- The inner frame of a robot's cabin door: it hangs on the door's links and carries the outer skin.
- Datum: robot's centre at floor level; x left, y rear, z up.
- Two arms carry it at (40, −140), on bush flanges at z 390 and 784. A guiding link pivots at (108, −112), above z 787. Bushes: 10 mm outside, for 8 mm pins.
- Skin: six screw bosses with tips at y −162, at x ±110 and z 440, 590 and 745.
- Behind it, a foam seal needs a flat face at y −159, covering x ±142 and z 404 to 771.
- It also holds a code scanner (M3, x ±18, z 640) and an electric contact block on top (M3, x 122 and 138, y −146).
- Load: 150 N downward on the open door.
- Yearly need: 2,000.

One bent sheet can be both the flat face for the seal and the two shelves for the pivots. It is a channel of 3 mm aluminium 5052-H32, 292 mm wide and 397 high, which keeps the swinging mass low. It overlaps the seal by 4 mm at the sides.

The flanges are cut back to y −144, and only ears reach out to the pivots, 12 mm beyond each pin. If one ear takes the whole 150 N, 19 mm from the panel, a root 40 mm wide sees at most 150 × 19 / 60 mm³ = 48 MPa, well below the yield of this alloy.

Both arm pivots must lie on one line or the door binds, so the 10 mm bush seats are reamed after bending, not cut to size in the flat. They are masked when the part is powder coated. The six skin holes are 4.2 mm for 3.5 mm screws, which lets the skin be centred in its opening.

CAD program (CadQuery, mm):

```python
"""Door carrier."""

import cadquery as cq

BOSS_CLEAR = 4
LIGHT_Z = 640
DECK_T = 3
CLEAR = {3: 3.4, 4: 4.5, 5: 5.5, 6: 6.6}  # clearance holes, ISO 273 medium
PIVOT_BUSH = (8, 10, 5.5, 15)
FLANGE_T = 1
LEAF_AT = cq.Vector(40, -140)
LINK_STEP = cq.Vector(68, 28)
GUIDE_PIN_AT = LEAF_AT + LINK_STEP
ARM_T = 8
ARM_Z = (381, 775)
CARRIER_Y, CARRIER_X, CARRIER_LIP = -162, 146, -144  # the door's inner panel
CARRIER_Z0, CARRIER_Z1 = ARM_Z[0] + ARM_T + FLANGE_T, ARM_Z[1] + ARM_T + FLANGE_T + DECK_T
PADS_AT = (130, -146)
DOOR_CONTACT_HOLES = 8
DOOR_BOSSES = [(x, z) for x in (-110, 110) for z in (440, 590, 745)]
SCANNER_HOLES = 18


def pair(x, y):
    return [(-x, y), (x, y)]


def bend_radius(t):
    return t if t < 3 else t + 1


def ears(at, reach):
    return [(at[0] - reach, at[1]), (at[0] + reach, at[1])]


def channel_block(inset, radius):
    """A block from the lip back to the panel, inset on three sides, its back edges rounded."""
    return (
        cq.Workplane("XY", origin=(0, CARRIER_Y + inset, CARRIER_Z0 + inset))
        .box(
            2 * CARRIER_X,
            CARRIER_LIP - CARRIER_Y - inset,
            CARRIER_Z1 - CARRIER_Z0 - 2 * inset,
            centered=(True, False, False),
        )
        .edges("|X and <Y")
        .fillet(radius)
    )


def flange_ear(pivot, z):
    """An ear of the door carrier's flange round a pivot."""
    reach = pivot.y + 12 - CARRIER_LIP
    return (
        cq.Workplane("XY", origin=(0, 0, z))
        .polyline([
            (pivot.x - 12 - reach / 2, CARRIER_LIP),
            (pivot.x + 12 + reach / 2, CARRIER_LIP),
            (pivot.x + 12, pivot.y + 12),
            (pivot.x - 12, pivot.y + 12),
        ])
        .close()
        .extrude(DECK_T)
        .edges("|Z and >Y")
        .fillet(8)
    )


bend = bend_radius(DECK_T)
carrier = channel_block(0, bend + DECK_T).cut(channel_block(DECK_T, bend))

for pivot, z in ((LEAF_AT, CARRIER_Z0), (LEAF_AT, CARRIER_Z1 - DECK_T), (GUIDE_PIN_AT, CARRIER_Z1 - DECK_T)):
    bore = cq.Workplane("XY", origin=(pivot.x, pivot.y, z)).circle(PIVOT_BUSH[1] / 2).extrude(DECK_T)
    carrier = carrier.union(flange_ear(pivot, z)).cut(bore)  # reamed for the bush

panel = cq.Workplane("XZ", origin=(0, CARRIER_Y, 0))
carrier = carrier.cut(panel.pushPoints(DOOR_BOSSES).circle((BOSS_CLEAR + 0.2) / 2).extrude(-DECK_T))
carrier = carrier.cut(panel.pushPoints(pair(SCANNER_HOLES, LIGHT_Z)).circle(CLEAR[3] / 2).extrude(-DECK_T))

carrier = carrier.cut(
    cq.Workplane("XY", origin=(0, 0, CARRIER_Z1))
    .pushPoints(ears(PADS_AT, DOOR_CONTACT_HOLES))
    .circle(3 / 2)
    .extrude(-DECK_T)
)  # tapped M3

result = carrier
```
